People who lead our robot by hand need to see which way the tool faces. Design a finger that stands on the lid of the tool's electronics box and shows it at a glance, also from the side.

The lid is flat and 6 mm thick. Two 3.4 mm holes, 18 mm apart, take M3 × 12 screws from inside the box. Measured across the line of those holes, sunk lid screws begin 11 mm to one side, and they must stay reachable with the finger in place.

Hands will grab it, and someone may lean on it: allow 100 N sideways at the tip. It must have no sharp edges. Indoor use, 400 a year.

A finger that gets grabbed should be one solid piece, so I mill it from a block of 6061-T6 and tumble it to take off the sharp edges.

It stands 32 mm off the lid, and is 34 mm along the line of the holes and 16 mm across. One narrow edge slopes in by 4 mm toward the tip. That makes the shape lopsided, so its direction can be read from the side.

At 16 mm across, it ends 8 mm from the holes' line and leaves 3 mm to the sunk lid screws.

Two M3 threads, 8 mm deep, take the screws from inside, so no head shows and nothing can be undone from outside. A 100 N push at the tip tips it about its long edge: 100 × 32 / 8 = 400 N, or 200 N a screw. Six millimetres of M3 thread hold that easily.

The part in CadQuery (millimetres):

```python
"""Pointer."""

import cadquery as cq

PITCH_OF = {3: 0.5, 4: 0.7, 5: 0.8, 6: 1, 8: 1.25, 10: 1.5, 12: 1.75, 16: 1.5}
POINTER = (16, 34, 32)  # across the line of the holes, along it, off the lid


def tapped(places, m, depth):
    """Tapped holes going up from z = 0, with the core drilled two pitches deeper."""
    core, end = m - PITCH_OF[m], depth + 2 * PITCH_OF[m]
    thread = cq.Workplane("XY").pushPoints(places).circle(m / 2).extrude(depth)
    return thread.union(cq.Workplane("XY").pushPoints(places).circle(core / 2).extrude(end))


POINTER_SCREWS = [(0, side * 9) for side in (-1, 1)]
POINTER_TAPER = 4


def pointer_outline():
    _, high, long = POINTER
    return [(-high / 2, 0), (high / 2, 0), (high / 2, long), (POINTER_TAPER - high / 2, long)]


pointer = (
    cq.Workplane("YZ")
    .polyline(pointer_outline())
    .close()
    .extrude(POINTER[0] / 2, both=True)
    .cut(tapped(POINTER_SCREWS, 3, 8))
)

result = pointer
```
